- Job: carry one 30 kg lead battery across the chassis of a barn robot and keep it from shifting.
- Datum: the middle of the tray's underside.
- Battery: base 168 mm fore and aft by 326 mm across, with its bottom edges rounded to 6 mm, widening near the top to 172 by 330.
- Side plates: inner faces 380 mm apart, give or take the scatter of a welded frame. Each has two M8 threads, 55 mm fore and aft of the datum and 33 mm above it.
- Two upright M8 rods hold the battery down, 171 mm to each side. Each screws into the tray and is locked by a nut below it.
- Foam strips 4 mm thick may line the battery's long sides.
- Room: 200 mm fore and aft.
- Ammonia and damp. 600 a year.

The tray is a 5 mm S235 blank, laser-cut and bent up on all four sides, with open corners so that the bends don't meet. It is galvanised afterwards, which coats the cut edges too. Only then are the two M8 threads for the rods drilled and tapped, where the program shows plain 8 mm holes. Cut in the blank, less than 4 mm from a bend, they would be pulled oval, and zinc would clog them. Grease protects their bare flanks.

Across the chassis it measures 378 mm, 1 mm short of each side plate. Shims fill that gap, so a welded frame that comes out narrow still accepts it. The end flanges rise 50 mm to hold the M8 bolts at 33 mm.

The front and rear lips are 34 mm high and stand 174 mm apart inside. With a 4 mm foam strip on each, 166 mm remain for the 168 mm case, so it is gripped lightly.

Strength is no concern. The battery's 294 N over 378 mm give 13.9 N m. Even a flat bottom 162 by 5 mm, without its lips, would see only 21 MPa.

CAD program (OpenSCAD, mm):

```openscad
// Battery tray.

$fn = 96;

SIDES = [-1, 1];
TUB_Y = 190;
TRAY_T = 5;
TRAY_R = 6;
TRAY_X = 92;
TRAY_LIP = 34;
TRAY_FLANGE = 50;
TRAY_SHIM = 1;  // on each side, picked to suit the welded tub
TRAY_Y = TUB_Y - TRAY_SHIM;
TRAY_BOLT_X = 55;
TRAY_BOLT_Z = 33;
TIE_Y = 171;
CLEAR_8 = 9;
eps = 0.1;

x = TRAY_X - TRAY_T - TRAY_R;
y = TRAY_Y - TRAY_T - TRAY_R;

// A block from -w to w and from 0 to h, with its lower corners rounded.
module cup(w, h, r) {
    hull() {
        for (s = SIDES)
            translate([s * (w - r), r])
                circle(r);
        translate([-w, r])
            square([2 * w, h - r]);
    }
}

// The section of a strip t thick, bent up at both ends with bends of inside radius r.
module bent(w, h, t, r) {
    difference() {
        cup(w, h, r + t);
        translate([0, t])
            cup(w - t, h - t + eps, r);
    }
}

difference() {
    union() {
        translate([-x, -y, 0])
            cube([2 * x, 2 * y, TRAY_T]);
        rotate([90, 0, 0])
            linear_extrude(2 * (y - 8), center = true)
                bent(TRAY_X, TRAY_LIP, TRAY_T, TRAY_R);
        rotate([90, 0, 90])
            linear_extrude(2 * (x - 8), center = true)
                bent(TRAY_Y, TRAY_FLANGE, TRAY_T, TRAY_R);
    }
    for (s = SIDES) {
        translate([s * TRAY_BOLT_X, 0, TRAY_BOLT_Z])
            rotate([90, 0, 0])
                cylinder(d = CLEAR_8, h = 2 * (TRAY_Y + eps), center = true);
        translate([0, s * TIE_Y, -eps])
            cylinder(d = 8, h = TRAY_T + 2 * eps);
    }
}
```
